At the end away from the motor, a linear slide's body needs closing, so that fingers and scraps stay out of the screw's bearing. Taking the bed as datum, the screw's axis is 32 mm up, and the far support behind the plate has a flat face with four M3 threads at ±22 mm across and ±6 mm from that axis; the body is 65 mm wide, and its 52 mm wide cover peaks at 53.5 mm over the middle 28 mm, and falls to 50.3 mm at its edges. A T-slot runs along the body's side at 29.5 mm up, and nut plates 5.5 mm high, lying 1.5 to 4.5 mm in from the side face, must slide into it with this part in place. It bears only knocks, indoors, and 1,000 a year are wanted.

Nothing loads this plate, so thickness follows from the screws. A countersunk M3 head takes about 1.7 mm, and a 4 mm plate keeps 2.3 mm under it while the heads lie flush. It is milled from 6061-T6.

The outline is 65 mm wide, from 2 mm above the bed to 54, with shoulders falling to 49. At the cover's edges it still stands at 50.8 mm, so the cover's end is hidden.

For the nut plates I cut a notch 8 mm high and 5.5 mm deep at the slot's height. Its inner corners have a 3.5 mm radius, which a rotating cutter can leave; at the nut plate's deepest corner there is still 0.2 mm to spare above and below. The notch is repeated on the other side, which keeps the plate symmetrical. Both rims have a 0.5 mm chamfer for hands.

The part in build123d (millimetres):

```python
"""End plate."""

from typing import NamedTuple
from build123d import *

class Metric(NamedTuple):
    d: float
    pitch: float
    clear: float  # clearance hole
    head_d: float  # socket cap head
    head_bore: float  # counterbore for it
    key: float  # hexagon key

    @property
    def core(self):
        return self.d - self.pitch

    @property
    def sink_d(self):  # ISO 10642 countersink
        return 2.24 * self.d

    @property
    def head_depth(self):  # counterbore that just sinks the head
        return self.d + 0.4


M3 = Metric(3, 0.5, 3.4, 5.5, 6, 2.5)
LEAD_IN = 0.5  # chamfer on the plate's rims
WIDTH = 65
AXIS_Z = 32
END_PLATE_T = 4
PLATE_Z0, PLATE_SHOULDER_Z, PLATE_TOP = 2, 49, 54
CROWN_W = 28
PLATE_FOOT_R, PLATE_R = 1, 2
NOTCH_W, NOTCH_DEPTH, NOTCH_R = 8, 5.5, 3.5  # lets the nut plates into the T-slot
SLOT_Z = 29.5
END_SCREW_Y = 22
END_SCREW_DZ = 6
TOP = (0, 0, 0)
FAR = (0, 90, 0)


def spots(points, side=TOP):
    return [Location(point, side) for point in points]


def four(x, y, dz):
    """Four places round the screw's axis."""
    return [(x, across * y, AXIS_Z + up * dz) for across in (-1, 1) for up in (-1, 1)]


def both_sides(half):
    """A symmetric section from the corners (y, z, radius) of its +y half."""
    return [*half, *((-y, z, r) for y, z, r in reversed(half))]


def section(corners, x=0):
    """The face across the body at x, through corners (y, z, radius)."""
    with BuildSketch(Plane.YZ.offset(x)) as sketch:
        Polygon(*((y, z) for y, z, _ in corners), align=None)
        for y, z, radius in corners:
            if radius:
                fillet(sketch.vertices().sort_by_distance((y, z, 0))[0], radius)
    return sketch.sketch


PLATE_SECTION = both_sides([
    (WIDTH / 2, PLATE_Z0, PLATE_FOOT_R), (WIDTH / 2, PLATE_SHOULDER_Z, PLATE_R), (CROWN_W / 2, PLATE_TOP, PLATE_R)])
END_PLATE_SECTION = both_sides([
    PLATE_SECTION[0],
    (WIDTH / 2, SLOT_Z - NOTCH_W / 2, PLATE_FOOT_R), (WIDTH / 2 - NOTCH_DEPTH, SLOT_Z - NOTCH_W / 2, NOTCH_R),
    (WIDTH / 2 - NOTCH_DEPTH, SLOT_Z + NOTCH_W / 2, NOTCH_R), (WIDTH / 2, SLOT_Z + NOTCH_W / 2, PLATE_FOOT_R),
    *PLATE_SECTION[1:3]])


def countersunk(thread, depth):
    CounterSinkHole(thread.clear / 2, thread.sink_d / 2, depth, 90)


def end_edges(part, end):
    """The rim of the first (0) or last (-1) face along x."""
    return part.faces().filter_by(Plane.YZ).sort_by(Axis.X)[end].outer_wire().edges()


with BuildPart() as plate:
    extrude(section(END_PLATE_SECTION), END_PLATE_T, dir=(1, 0, 0))
    chamfer(end_edges(plate, 0) + end_edges(plate, -1), LEAD_IN)
    with Locations(*spots(four(END_PLATE_T, END_SCREW_Y, END_SCREW_DZ), FAR)):
        countersunk(M3, END_PLATE_T)

result = plate.part
```
